- Tilting housing for the zoom camera on a robot's mast. Datum: the tilt axis at the housing's closed side; x toward the view, z along the axis.
- Tilt motor, inside on the closed side: 26 mm diameter, 52 mm long, with a 10 mm pilot on the axis and two M3 threads at y = ±9.5. It gives 1 Nm, 2 at peak. A fixed arm passes 1 mm outside this side.
- Camera: 42 × 42 × 40 mm with a 29 mm lens barrel and four M3 threads on a 34 mm square. It looks along x through the front, under a sealed glass.
- The open side takes a screwed cover that carries the other pivot. Length along the axis: at most 77 mm.
- Behind the axis, antennas leave a 73 mm radius free; below it, a roof leaves 76 mm.
- Rain; 40 a year.

Motor and camera lie square to each other, so I put the motor on the axis and the camera ahead of it, in one box milled from 6061. It measures 120 × 70 × 76 mm with 4 mm walls. It is hollowed from the cover's side, so only one large joint needs sealing.

The front wall is 65 mm ahead of the axis. The camera's back then ends 8 mm in front of the motor. The rear is 55 mm behind, and its R6 corners sweep a 63 mm radius, inside both the antennas' 73 mm and the roof's 76 mm.

The lens looks through a 30 mm hole at z = 40 mm, the middle of the inside. The motor's two screws are countersunk from outside, because the fixed arm leaves only 1 mm. Four 8 mm columns in the side walls take M3 threads 10 mm deep for the cover.

The model, in build123d:

```python
"""Camera head."""

from math import cos, dist, radians, sin
from build123d import *

def polar(r, angle, centre=(0, 0)):
    return (centre[0] + r * cos(radians(angle)), centre[1] + r * sin(radians(angle)))


def ring(d, count, first=0):
    return [polar(d / 2, first + 360 * k / count) for k in range(count)]


def corners(dx, dy, x=0, y=0):
    return [(x + i * dx, y + j * dy) for i in (-1, 1) for j in (-1, 1)]


def both_sides(half):
    return half + [(x, -y) for x, y in half[::-1]]


def moved(points, centre, angle=0):
    return [polar(y, angle + 90, polar(x, angle, centre)) for x, y in points]


CLEAR = {3: 3.4, 4: 4.5, 5: 5.5, 6: 6.6, 8: 9, 10: 10.5}
SMALL_MOTOR_SCREWS = ring(19, 2, 90)
HEAD_REAR = -55
HEAD_FRONT = 65
HEAD_HALF = 35
HEAD_DEPTH = 76
HEAD_WALL = 4
HEAD_SCREWS = corners(32, 31, 5)
ZOOM_SCREWS = corners(17, 17)
CUT, ORIGIN = Mode.SUBTRACT, [(0, 0)]
FROM_FOOT = (Align.CENTER, Align.CENTER, Align.MIN)


def boss(d, z0, z1, points=ORIGIN, plane=Plane.XY, mode=Mode.ADD):
    with Locations(*[plane.location * Pos(x, y, min(z0, z1)) for x, y in points]):
        Cylinder(d / 2, abs(z1 - z0), align=FROM_FOOT, mode=mode)


def holes(d, z0, z1, points=ORIGIN, plane=Plane.XY):
    boss(d, z0, z1, points, plane, CUT)


def sink(d, depth, z, points=ORIGIN, plane=Plane.XY):
    """90 degree cones, d across at the face z; a positive depth goes toward +z."""
    with Locations(*[plane.location * Pos(x, y, z) * Rot(0 if depth > 0 else 180, 0, 0) for x, y in points]):
        Cone(d / 2, d / 2 - abs(depth), abs(depth), align=FROM_FOOT, mode=CUT)


def countersunk(m, z0, z1, points, plane=Plane.XY):
    """Holes for ISO 10642 screws with their heads at z0."""
    holes(CLEAR[m], z0, z1, points, plane)
    sink(2.24 * m, 0.62 * m * (1 if z1 > z0 else -1), z0, points, plane)


def prism(sketch, z0, z1, mode=Mode.ADD, plane=Plane.XY):
    extrude(plane.offset(z0) * sketch, z1 - z0, dir=plane.z_dir, mode=mode)


def outline(points, r=0):
    if sum(a[0] * b[1] - b[0] * a[1] for a, b in zip(points, points[1:] + points[:1])) < 0:
        points = points[::-1]
    with BuildSketch() as plan:
        Polygon(*points, align=None)
        if r:
            fillet(plan.vertices(), r)
    return plan.sketch


def blended(sketch, circles, r, mode=Mode.ADD):
    """The sketch with circles (centre, radius) added or cut, blended in with the radius r."""
    with BuildSketch() as plan:
        add(sketch)
        for centre, radius in circles:
            with Locations(centre):
                Circle(radius, mode=mode)
        ends = [(e @ t, e % t) for e in plan.edges() for t in (0, 1)]
        kinks = [v for v in plan.vertices() if any(abs(dist((v.X, v.Y), c) - radius) < 1e-4 for c, radius in circles)
                 and Vector.cross(*[way for spot, way in ends if (spot - Vector(v)).length < 1e-4][:2]).length > 0.01]
        fillet(kinks, r)
    return plan.sketch


def head_outline():
    return outline(both_sides([(HEAD_REAR, HEAD_HALF), (HEAD_FRONT, HEAD_HALF)]), 6)


wall, lens = HEAD_FRONT - HEAD_WALL, (0, (HEAD_DEPTH + HEAD_WALL) / 2)
room = outline(both_sides([(HEAD_REAR + HEAD_WALL, HEAD_HALF - HEAD_WALL), (wall, HEAD_HALF - HEAD_WALL)]), 8.5)
with BuildPart() as head:
    prism(head_outline(), 0, HEAD_DEPTH)
    chamfer(head.edges().group_by(Axis.Z)[0], 2)
    prism(blended(room, [(p, 4) for p in HEAD_SCREWS], 8.5, CUT), HEAD_WALL, HEAD_DEPTH, CUT)
    holes(10, 0, HEAD_WALL)
    countersunk(3, 0, HEAD_WALL, SMALL_MOTOR_SCREWS)
    holes(3, HEAD_DEPTH - 10, HEAD_DEPTH, HEAD_SCREWS)
    holes(30, wall, HEAD_FRONT, [lens], Plane.YZ)
    holes(CLEAR[3], wall, HEAD_FRONT, moved(ZOOM_SCREWS, lens), Plane.YZ)

result = head.part
```
